Tyre for the driven wheels of an indoor toy car of up to 1 kg.

- The axle runs 36 mm above the floor, which fixes the radius.
- Rim, measured from its outer face: 34 mm wide and 62 mm across, with a bead 0.4 mm high all round it at 16 mm. Five ribs, 2.4 mm wide and about 0.4 mm high, run from the bead to the inner edge.
- Wheel arch: its nearest point is 38.3 mm from the axle's centre.
- Duty: up to 4 N of drive force when the motor stalls, 1.6 m/s, hard floors and short carpet. It must not mark floors or creep round the rim.
- Fitted by hand, without glue.
- The tread is in full view and should look like a sports car's.
- 120,000 a year.

Grip, no glue and a quick fit all point to a soft thermoplastic elastomer, injection moulded and stretched over the rim. It is about 5 mm thick, so it holds its shape without foam inside.

At the bead the bore is 0.2 mm smaller in radius than the rim, which makes the tyre pull itself tight there. A matching groove keeps it from walking sideways, and five slots take the rim's ribs, so the drive force can't turn it on the rim.

The tread has 26 grooves on each half, staggered, 0.8 to 0.9 mm deep and cut to 2.2 mm at the shoulders. Even there more than 2 mm of material remains above the rim. The grooves stop short of the middle and leave a 2 mm band, which runs quietly and holds the mould's parting line. From that crown the tread falls by 0.15 mm to each side as draft. The soft bore is stripped off the mould over its own groove.

The model, in build123d:

```python
"""Rear tyre."""

from math import atan2, cos, degrees, radians, sin, tan
from build123d import *

DRAFT = 1
SLIM = 0.6
REAR_R = 36
REAR_W = 34
REAR_RIM_R = 31
SPOKES, TREADS = 5, 26


def toward(p, length, angle):
    return p[0] + length * cos(radians(angle)), p[1] + length * sin(radians(angle))


def bearing(a, b):
    return degrees(atan2(b[1] - a[1], b[0] - a[0]))


def cut(*tools):
    add(list(tools), mode=Mode.SUBTRACT)


def outline(points, r=0.0, grow=0.0):
    """A face through the corners, moved outwards by grow, its corners rounded by r."""
    area = sum(a[0] * b[1] - a[1] * b[0] for a, b in zip(points, [*points[1:], points[0]]))
    points = list(points if area > 0 else reversed(points))
    corners = []
    for a, b, c in zip([points[-1], *points], points, [*points[1:], points[0]]):
        bend = (bearing(b, c) - bearing(a, b) + 180) % 360 - 180
        corners.append(toward(b, grow / cos(radians(bend / 2)), bearing(a, b) + bend / 2 - 90))
    face = Face(Wire.make_polygon(corners))
    return face.fillet_2d(r, face.vertices()) if r else face


def prism(face, z0, z1, draft=DRAFT):
    """The face, or the outline through these corners, drawn from z0 to z1 and narrowing on the way."""
    face = face if isinstance(face, Face) else outline(face)
    face = face if face.normal_at().Z > 0 else -face
    high = Vector(0, 0, abs(z1 - z0))
    solid = Solid.extrude_taper(face, high, draft) if draft else Solid.extrude(face, high)
    return Pos(0, 0, z0) * (solid if z1 > z0 else solid.mirror(Plane.XY))


def block(x0, x1, y0, y1, z0, z1, draft=SLIM):
    return prism([(x0, y0), (x1, y0), (x1, y1), (x0, y1)], z0, z1, draft)


REAR_BACK = -16


def tyre_seat(radius, width, back, draft=DRAFT):
    """(radius, z) along the barrel, which falls away to each side of its bead."""
    slope, bead = tan(radians(draft)), [(0, 1), (0.4, 0.5), (0.4, -0.5), (0, -1)]
    return [(radius + (back + 1) * slope, 0), *[(radius + r, back + z) for r, z in bead], (radius - (width + back - 1) * slope, -width)]


def tyre_keys():
    """Ribs on the rear barrel that drive the tyre."""
    key = block(REAR_RIM_R - 0.8, REAR_RIM_R + 0.33, -1.2, 1.2, REAR_BACK, -REAR_W)
    return [Rot(0, 0, 360 * k / SPOKES) * key for k in range(SPOKES)]


def tyre(radius, width, rim, back, shoulder):
    inner = [(r, 0, z) for r, z in tyre_seat(rim - 0.2, width, back, -SLIM)]  # stretched on
    edge, side = radius - 0.15, radius - 0.15 - shoulder
    corner = lambda z, way: [(side, 0, z), (side + 0.7 * shoulder, 0, z + way * 0.3 * shoulder), (edge, 0, z + way * shoulder)]
    lower, upper = corner(-width, 1), corner(0, -1)
    edges = [*Wire.make_polygon([upper[0], *inner, lower[0]], close=False).edges(), Edge.make_three_point_arc(*lower), Edge.make_three_point_arc(*upper),
             *Wire.make_polygon([lower[2], (radius, 0, -width / 2), upper[2]], close=False).edges()]
    return Solid.revolve(Face(Wire(edges)), 360, Axis.Z)


groove = lambda z0, z1, deep, wide: prism([(REAR_R - deep, -wide / 2), (REAR_R + 1, -wide / 2 - 0.4), (REAR_R + 1, wide / 2 + 0.4), (REAR_R - deep, wide / 2)], z0, z1)
with BuildPart() as rear:
    add(tyre(REAR_R, REAR_W, REAR_RIM_R, REAR_BACK, 3.6))
    cut(*tyre_keys())
    for z, way, first in ((0.5, -1, 0.25), (-REAR_W - 0.5, 1, 0.75)):  # staggered blocks, notched deeper at the shoulders
        notch = groove(z, z + way * (REAR_W / 2 - 0.5), 1.1, 1.9) + groove(z, z + way * 5, 2.4, 2.8)
        cut(*[Rot(0, 0, 360 * (k + first) / TREADS) * notch for k in range(TREADS)])

result = rear.part
```
